Just before the sealer of a taping machine, a small ring presses the cover tape onto the carrier tape. This lever carries the ring, and swings up for threading. Positions are from the pivot shaft's axis.

- Pivot shaft: 9.95 mm, with 12.2 mm between two circlips.
- Ring's pin: 4.025 mm, with a press-fit end 12 mm long; axis 29 mm downstream and 4.2 mm below. The ring's middle lies 25.5 mm to the rear of the lever's middle.
- Force at the ring: 3 N, from a torsion spring of 1.2 mm wire. Its end hooks 5.5 mm deep into the lever's front, 18 mm downstream and 6.5 mm below.
- Track surface: 9.5 mm below. It must not be touched.
- A second 9.95 mm shaft lies 20 mm above, parallel. The lever should lift by at least 60°.
- An M3 × 6 thumb screw with a 12 mm head clamps the lever to its shaft when raised.
- 60 levers a year.

The lever has one outline and constant thickness, so it is milled from 6061 plate, 12 mm thick. That fills the space between the circlips with 0.2 mm to spare, and gives the off-centre ring a long bore to steady it. Bore and pin hole are reamed to 10 and 4 mm.

The eye is 18 mm across. It clears the track by 9.5 − 9 = 0.5 mm, and its 4 mm wall holds the thumb screw's thread. The screw leans back, 125° from the downstream direction. There its head passes the upper shaft with 20 × sin 35° − 5 − 6 = 0.5 mm.

The bar reaches from 8.5 mm below the axis to 3.5 mm above. Its top edge meets the upper shaft at about 65°, which serves as the stop. It runs 9 mm past the pin's axis, and 3.5 mm radii join it to the eye.

The spring's hook pushes with 3 × 29 / 18 = 4.8 N in a blind hole of 1.5 mm, 7 mm deep.

CAD program (build123d, mm):

```python
"""Press lever, drawn on its side: z is the pivot shaft's axis and runs from the lever's front face to the rear, x points downstream and y up."""

from build123d import *

PX = (1, 0, 0)
NY = (0, -1, 0)
HIGH = (Align.CENTER, Align.CENTER, Align.MAX)
FLIP = Rot(180, 0, 0)


def spot(origin, out, along=None):
    """A place whose z points out and whose x lies along."""
    return Plane(origin=origin, x_dir=along, z_dir=out).location


def within(at, place):
    """A place of the machine in the coordinates of the piece that stands at at."""
    return at.inverse() * place


LEG_LENGTH = 600
FRAME_Z = 78
TABLE = Vector(800, 800, 12)
TOP = FRAME_Z + LEG_LENGTH + TABLE.Z
TAPE_T = 0.3
TAPE_Z = TOP + 114
GUIDE_X = 152
GUIDE_D = 10
GUIDE_SHAFTS_H = (124.5, 144.5)
GUIDE_SHAFT_D = GUIDE_D - 0.05
LEVER_Y = 184.5
LEVER_WIDTH = 12
LEVER_EYE = 18
LEVER_NOSE = 38
LEVER_BAR = (-8.5, 3.5)
LEVER_AT = Plane((GUIDE_X, LEVER_Y + LEVER_WIDTH, TOP + GUIDE_SHAFTS_H[0]), PX, NY).location
RING_D = 12
RING_PIN_D = 4
RING_REACH = 29
RING_PIN_AT = LEVER_AT * Pos(RING_REACH, TAPE_Z + TAPE_T + RING_D / 2 - LEVER_AT.position.Z)
LEVER_WIRE = 1.2
LEVER_COIL_R = 6.5
LEVER_LEGS = (18, 22)
LEVER_HOOK = 8
LEVER_HOOK_AT = LEVER_AT * Pos(LEVER_LEGS[0], -LEVER_COIL_R)
THUMB_THREAD = (3, 6)
THUMB_SCREW_AT = LEVER_AT * Rot(0, 0, 125) * spot((GUIDE_SHAFT_D / 2 + THUMB_THREAD[1], 0, LEVER_WIDTH / 2), PX)


def drill(places, d, depth, start=0):
    """Holes that go down from each place."""
    with Locations(*places), Locations((0, 0, -start)):
        Cylinder(d / 2, depth, align=HIGH, mode=Mode.SUBTRACT)


low, high = LEVER_BAR
with BuildPart() as lever:
    with BuildSketch() as outline:
        Circle(LEVER_EYE / 2)
        with Locations((0, low)):
            RectangleRounded(LEVER_NOSE, high - low, 1, align=(Align.MIN, Align.MIN))
        fillet(outline.vertices().filter_by_position(Axis.X, 1, LEVER_EYE / 2), 3.5)
    extrude(amount=LEVER_WIDTH)
    Hole(GUIDE_D / 2)
    drill([within(LEVER_AT, RING_PIN_AT) * FLIP], RING_PIN_D, LEVER_WIDTH)
    drill([within(LEVER_AT, LEVER_HOOK_AT) * FLIP], LEVER_WIRE + 0.3, LEVER_HOOK - 1)
    drill([within(LEVER_AT, THUMB_SCREW_AT)], THUMB_THREAD[0], LEVER_EYE / 2)

result = lever.part
```
